Hand rail across the front of a self-driving shopping cart, at basket height. People pull it, push it and lean on it. Positions are x/y in mm from the drive axle's midpoint, with y rearward.

- The ring behind it has a rounded front, at y -339 in the middle. Leave room for fingers, but stay behind y -400.
- Each end enters the ring through a notch 10 mm wide, pointing back and 38.5° inward. It lies on a steel plate, whose edge is near y -229. A plastic collar frames the notch; its opening is 9 mm wide and ends 32.5 mm above the plate.
- M4 screws come up through the plate at ±198.8/-208.1 and ±208.8/-220.6.
- A plastic stop, 20 mm in diameter, faces the middle of the rail at y -369.7, 16 mm above the plate.
- Load: 200 N down or level, at the front.
- Handled all day and wiped with cleaners; 100 a year.

A flat bar on edge suits both the narrow notch and the downward load. At 8 x 32 mm it leaves 1 mm on each side in the notch and 0.5 mm in the collar, and its section modulus upright is 1,365 mm³. Half of 200 N, acting 145 mm ahead of the plate's edge, gives 14.5 N m per side. As the bar lies at 38.5° there, 11.3 N m of that bends it, about 8 MPa, and 9.0 N m twists it, about 16 MPa in shear: together under 30 MPa. The twist bears on a flat only 5 mm wide, so it pulls on the two M4 screws with 9.0 N m / 2.5 mm = 3.6 kN, or 1.8 kN each. The bending lifts the bar's end about the plate's edge, and adds 0.4 kN at the rear screw, 27 mm behind that edge: 2.2 kN, which class 8.8 carries. In the middle the bending is at most 100 N x 239 mm = 24 N m, or 18 MPa.

Level pushes would bend it the weak way, so the rail passes 0.3 mm ahead of the plastic stop and comes to bear on it. A level pull has no such help: at most 100 N x 239 mm = 24 N m on 341 mm³, or 70 MPa.

From the middle, each half follows a radius of 446 mm for 28.5°, then a radius of 50 mm for 100°, and ends in 55 mm of straight bar. The back face lies at y -370 in the middle, which leaves 31 mm for fingers. The tight bend stretches the outer face by 4/50 = 8%, about as far as I would take 6061-T6.

The M4 threads are 9 mm deep in the lower edge, so no screws show. The surface is left bare, as aluminium does not rust; strongly alkaline cleaners would stain it.

The model, in build123d:

```python
"""Rail."""

from functools import cache
from build123d import *

HIGH = (Align.CENTER, Align.CENTER, Align.MAX)
SIDES = (-1, 1)


def pairs(*points):
    """Each point on the left and on the right."""
    return [(side * x, *rest) for x, *rest in points for side in SIDES]


RAIL_Y = -374
RAIL = (8, 32)
RAIL_BENDS, RAIL_END = [(446, 28.5), (50, 100)], 55  # radius and angle from the middle out; straight end
RAIL_SCREWS = (8, 24)
RAIL_THREAD = 9
BAR_CORNER = 1.5
PITCH = {3: 0.5, 4: 0.7, 5: 0.8, 6: 1, 8: 1.25}
CORE = {3: 2.5, 4: 3.3, 5: 4.2, 6: 5, 8: 6.8}  # tap drills


class Tapped(BasePartObject):
    """A blind thread at each location, and the tap drill three pitches deeper."""

    def __init__(self, d, depth):
        with BuildPart() as hole:
            Cylinder(d / 2, depth, align=HIGH)
            Cylinder(CORE[d] / 2, depth + 3 * PITCH[d], align=HIGH)
        super().__init__(hole.part, mode=Mode.SUBTRACT)


def from_below(places, z):
    return [Location((x, y, z), (180, 0, 0)) for x, y in places]


@cache
def rail_line():
    """The right half of the rail's middle line, from the front to its end in the ring."""
    with BuildLine(mode=Mode.PRIVATE) as line:
        start, way = (0, RAIL_Y), (1, 0)
        for radius, angle in RAIL_BENDS:
            arc = JernArc(start, way, radius, angle)
            start, way = arc @ 1, arc % 1
        PolarLine(start, RAIL_END, direction=way)
    return line.wire()


def rail_end(back):
    p = rail_line() @ 1 - (rail_line() % 1) * back
    return p.X, p.Y


def rail_screws():
    return pairs(*map(rail_end, RAIL_SCREWS))


with BuildPart() as rail:
    with BuildSketch(Plane.YZ):
        with Locations((RAIL_Y, RAIL[1] / 2)):
            RectangleRounded(*RAIL, BAR_CORNER)
    sweep(path=rail_line())
    mirror(about=Plane.YZ)
    with Locations(*from_below(rail_screws(), 0)):
        Tapped(4, RAIL_THREAD)

result = rail.part
```
